Raise a scanning lidar above a robot's electronics plate, so that it sees out through a gap over the base. Use the plate's top face, directly under the lidar's centre, as datum.

The lidar is 70 mm across and weighs 190 g. Its flat underside must sit at z 60. It has four M3 threads, 6 mm deep, at x ±18, y ±18, and a cable socket low on its -x side. The plate has M3 nuts at x ±20, y ±44. A computer and a circuit board stand on either side, so stay within x ±45.

The lidar is fastened to your part on the bench; the two are then screwed down from above with the lidar in place. The robot brakes at 1.5 m/s² and rolls over 10 mm sills, and the scan must not shake. Dry and indoors, 200 a year.

A bent hat section does this in one piece: a flat top, two legs and two feet. I laser-cut it from 2 mm 5052 aluminium, which bends well and needs no coating in a dry base.

The top stands at 60 mm and the strip is 56 mm wide, well inside the side limits. The legs stand 64 mm apart at front and rear, so a driver reaches the four lidar screws between them from below.

The feet reach y ±50. Their screws sit 48 mm from the centre, outside the lidar's 35 mm radius, so they can be driven with it fitted. All eight holes are 3.4 mm.

Fore and aft, the legs give about 320 N/mm if their ends don't turn. With 0.2 kg on top that is near 200 Hz, far above the robot's slow rocking.

The model, in build123d:

```python
"""Lidar bracket."""

from build123d import *

CUT = Mode.SUBTRACT
KEEP = Mode.INTERSECT
Y = Vector(0, 1, 0)
Z = Vector(0, 0, 1)
SIDES = (1, -1)  # the robot's left, then its right
ENDS = (-1, 1)  # its front, then its rear


def corners(x, y, cx=0, cy=0):
    """Four places, symmetric about a centre."""
    return [(cx + s * x, cy + e * y) for s in SIDES for e in ENDS]


PLATE_Z = 88
PLATE_T = 6
PLATE_TOP, SPACER_L = PLATE_Z + PLATE_T, 75
SUPPORT_Z = PLATE_TOP + SPACER_L
SUPPORT_T = 2
SUPPORT_TOP = SUPPORT_Z + SUPPORT_T
LIDAR_Z = 231
LIDAR_HOLES = corners(18, 18)
LIDAR_FEET = corners(20, 44)


def peg(d, start, way, length, taper=0):
    """A round solid from start along way; with taper its radius grows as it goes."""
    plane = Plane(start, z_dir=way)
    return Solid.make_cone(d / 2, d / 2 + taper * length, length, plane) if taper else Solid.make_cylinder(d / 2, length, plane)


def holes(d, places, z0, z1):
    add([peg(d, (x, y, z0), Z, z1 - z0) for x, y in places], mode=CUT)


def flange(root, out, up, width, length, t):
    """A square bend of inside radius t that starts at root, on the sheet's inner face, and a straight leg after it."""
    with BuildSketch(Plane(root, out, out.cross(up))) as section:
        with Locations((0, t)):
            Circle(2 * t)
            Circle(t, mode=CUT)
            Rectangle(2 * t, 2 * t, align=(Align.MIN, Align.MAX), mode=KEEP)
        with Locations((t, t)):
            Rectangle(t, length, align=Align.MIN)
    extrude(section.sketch, width / 2, both=True)


def hat(half, width, height, foot, t, across, feet=()):
    """A bent hat section standing on z = 0: so wide inside and so high under its top. feet: (place, width) of each, if they are tabs."""
    with Locations(Plane((0, 0, height + t / 2), across, Z)):
        Box(2 * (half - t), width, t)
    for s in SIDES:
        out = across * s
        flange(out * (half - t) + Z * height, out, -Z, width, height - 3 * t, t)
        for along, tab in feet or [(0, width)]:
            flange(out * (half + t) + Z * 2 * t + Z.cross(across) * along, -Z, out, tab, foot, t)


with BuildPart() as bracket:
    hat(32, 56, LIDAR_Z - SUPPORT_TOP - 2, 14, 2, Y)
    holes(3.4, LIDAR_HOLES + LIDAR_FEET, 0, LIDAR_Z)

result = bracket.part
```
